Design the removable panel that closes the rear half of the machine's right side. Heights are from the floor, lengths from the machine's rear end.

It fills the side between the rear cap, which ends at 100, and the next panel, whose joint is at 2320. It reaches from 70 mm above the floor to 640. Frame tongues, 80 wide and 3 thick, stand up to height 88 at 400 and 2100, centred 29.5 mm inside the outer face. They must hold the foot when the panel is lowered onto them. Three brackets, which carry the panel, get welded inside at 520, 1270 and 2020.

Outside, trim is held by M5 screws from within at (390, 560), (450, 250), (1350, 250), (2240, 250), and a plinth at 310, 1210 and 2110, height 129. A recessed grip snaps into a 162 × 36 opening in 2 mm sheet at (2185, 580). One fitter should be able to lift it off.

One sheet of 2 mm aluminium 5754, 2218 mm long, covers the whole bay and leaves 1 mm at each joint. It weighs about 7.4 kg, its brackets 0.3 kg, and trim and plinth, which stay steel, 10.7 kg. That makes about 18 kg, which one fitter can lift off within the usual limit of 25 kg; with sheet and brackets of 1.9 mm steel it would be about 32 kg, 7 kg over. The three brackets are asked of their designer in the same 2 mm aluminium, since steel ones can't be welded to this sheet.

Flat, a sheet this long would flap. The top therefore folds 18 mm inward and the foot 50 mm inward. Both folds have a 6 mm outside radius, so hands and sheets meet no sharp edge from outside. Fingers under the top fold do meet its cut edge. All cut edges are drawn square and must be broken by 0.2 to 0.5 mm by hand. The foot also holds the panel: two slots of 4 × 86 mm drop over the frame's tongues, with 1 mm of play on their thickness and 6 mm along them. To remove the panel, the fitter undoes the brackets, lifts it about 20 mm and pulls it out.

Seven 5.5 mm holes pass the M5 screws for trim and plinth from inside, so none shows. The grip's opening is cut in the same laser run, and the gauge suits its snaps.

The part in CadQuery (millimetres):

```python
"""Right rear skirt. x runs outward from its outer face, y toward the front from its middle, which lies 1210 from the machine's rear end, and z up from the floor."""

import cadquery as cq

T2 = 2  # aluminium 5754, like the three brackets welded to it
T3 = 3.04
T5 = 4.76
LONG_R = 6  # outside radius of the long folds
CLEAR = {5: 5.5}
LENGTH, WIDTH, TOP, HEM = 4450, 2400, 640, 70
BED_L = 4240
CAP = (LENGTH - BED_L) / 2 - T5
SEAM, SEAM_GAP, SKIRT_LIP, SKIRT_FOOT = 2320, 1, 18, 50
SKIRT_Y = (CAP + SEAM_GAP, SEAM - SEAM_GAP)
HOOK_Y, HOOK_X, HOOK_W = (400, 2100), 1172, 80
GRIP, GRIP_AT = (170, 44), (2185, 580)
PLINTH_Z = (68, 190)
TRIM_FIX = [(390, 560), (450, 250), (1350, 250), (2240, 250)]
PLINTH_FIX = (-900, 0, 900)


def mean(span):
    return (span[0] + span[1]) / 2


def size(span):
    return span[1] - span[0]


def skirt_screws():
    """Where trim and plinth are screwed from behind, as (y, z)."""
    return TRIM_FIX + [(mean(SKIRT_Y) + y, mean(PLINTH_Z)) for y in PLINTH_FIX]


middle = mean(SKIRT_Y)
inside_r = LONG_R - T2

# Folded sheet
skirt = (
    cq.Workplane("XZ")
    .moveTo(-SKIRT_FOOT, HEM)
    .lineTo(-LONG_R, HEM)
    .tangentArcPoint((LONG_R, LONG_R))
    .lineTo(0, TOP - LONG_R)
    .tangentArcPoint((-LONG_R, LONG_R))
    .lineTo(-SKIRT_LIP, TOP)
    .lineTo(-SKIRT_LIP, TOP - T2)
    .lineTo(-LONG_R, TOP - T2)
    .tangentArcPoint((inside_r, -inside_r))
    .lineTo(-T2, HEM + LONG_R)
    .tangentArcPoint((-inside_r, -inside_r))
    .lineTo(-SKIRT_FOOT, HEM + T2)
    .close()
    .extrude(size(SKIRT_Y) / 2, both=True)
)

# Screw holes
screws = (
    cq.Workplane("YZ")
    .pushPoints([(y - middle, z) for y, z in skirt_screws()])
    .circle(CLEAR[5] / 2)
    .extrude(T2, both=True)
)

# Openings with round corners for the hooks and the grip
hooks = (
    cq.Workplane("XY", origin=(HOOK_X - T3 / 2 - WIDTH / 2, 0, HEM))
    .pushPoints([(0, y - middle) for y in HOOK_Y])
    .rect(T3 + 1, HOOK_W + 6)
    .extrude(T2, both=True)
    .edges("|Z")
    .fillet(1)
)
grip = (
    cq.Workplane("YZ")
    .center(GRIP_AT[0] - middle, GRIP_AT[1])
    .rect(GRIP[0] - 8, GRIP[1] - 8)
    .extrude(T2, both=True)
    .edges("|X")
    .fillet(3)
)

result = skirt.cut(screws).cut(hooks).cut(grip)
```
